Two small contacts in each shaver, 600,000 a year, carry about 57 mA at 220 V from sliding plug pins to the charging board. With the contact's 1.5 mm hole in the 1 mm board as datum, the pin's edge runs parallel to the board, 3.35 mm from its face, and is 1.5 mm wide with its middle 0.75 mm to one side; it slides 16.5 mm lengthwise, and only the stretch from 12 to 18 mm along from the hole has pin under it at both ends of the travel.

The contact must spring, conduct and take solder, so it is stamped from 0.2 mm phosphor bronze, bent and tin-plated. A 1.2 mm wide tab goes through the board and stands 1 mm out behind it for soldering.

From a 3 mm foot on the board the arm rises at 20° for 9 mm. Its crest lies 13 mm from the hole, so it touches the pin at both ends of the travel. The tip turns back 30° from the edge, so the pin slides past either way without catching. The strip is 2.5 mm wide and covers 1.25 mm of the pin's edge in spite of the offset. The bends have a 0.5 mm inner radius, 2.5 times the thickness.

As shaped, the crest just reaches the edge and does not press on it. The pressure has to come from bending the first bend further, from 20° to about 23°: the arm gives about 0.8 N/mm, so 0.5 mm adds 0.4 N. That is to be set on first samples.

The model, in CadQuery:

```python
"""Wiper. Soldered into the board; it rubs on a plug blade's edge.
The middle of the board's hole is at x = -1.1; z rises from the board's face toward the blade"""

from math import copysign, cos, radians, sin
import cadquery as cq

BEND_R = 0.5
PRONG_W = 6.3
BOARD_Z = 6.5
WIPER_W = 2.5
WIPER_T = 0.2
TAB_W = 1.2


def ramp(rise, angle, t):
    """The straight length that lifts a strip's crest by rise."""
    return (rise - (2 * BEND_R + t) * (1 - cos(radians(angle)))) / sin(radians(angle))


WIPER_RUN = 3, 20, ramp(BOARD_Z - WIPER_T - PRONG_W / 2, 20, WIPER_T), -50, 1
TAB_RUN = 0.5, -90, 1.5


def strip(run, t, width):
    """A bent strip that starts along x with its underside on z = 0."""
    x, z, heading = run[0], t / 2, 0
    under, top = [(0, 0)], [(0, t)]
    for angle, length in zip(run[1::2], run[2::2]):
        # each bend adds its start, middle and end to both sides
        r = copysign(BEND_R + t / 2, angle)
        turn = radians(angle)
        cx, cz = x - r * sin(heading), z + r * cos(heading)
        for a in (heading, heading + turn / 2, heading + turn):
            under.append((cx + (r + t / 2) * sin(a), cz - (r + t / 2) * cos(a)))
            top.append((cx + (r - t / 2) * sin(a), cz - (r - t / 2) * cos(a)))
        heading += turn
        x = cx + r * sin(heading) + length * cos(heading)
        z = cz - r * cos(heading) + length * sin(heading)
    under.append((x + t / 2 * sin(heading), z - t / 2 * cos(heading)))
    top.append((x - t / 2 * sin(heading), z + t / 2 * cos(heading)))

    outline = cq.Workplane("XZ").moveTo(*top[0])
    for side in (under, top[::-1]):
        outline = outline.lineTo(*side[0])
        for start, mid, end in zip(side[1:-1:3], side[2:-1:3], side[3:-1:3]):
            outline = outline.lineTo(*start).threePointArc(mid, end)
        outline = outline.lineTo(*side[-1])
    return outline.close().extrude(width / 2, both=True)


wiper = strip(WIPER_RUN, WIPER_T, WIPER_W)
tab = strip(TAB_RUN, WIPER_T, TAB_W).rotate((0, 0, 0), (0, 0, 1), 180)

result = wiper.union(tab)
```
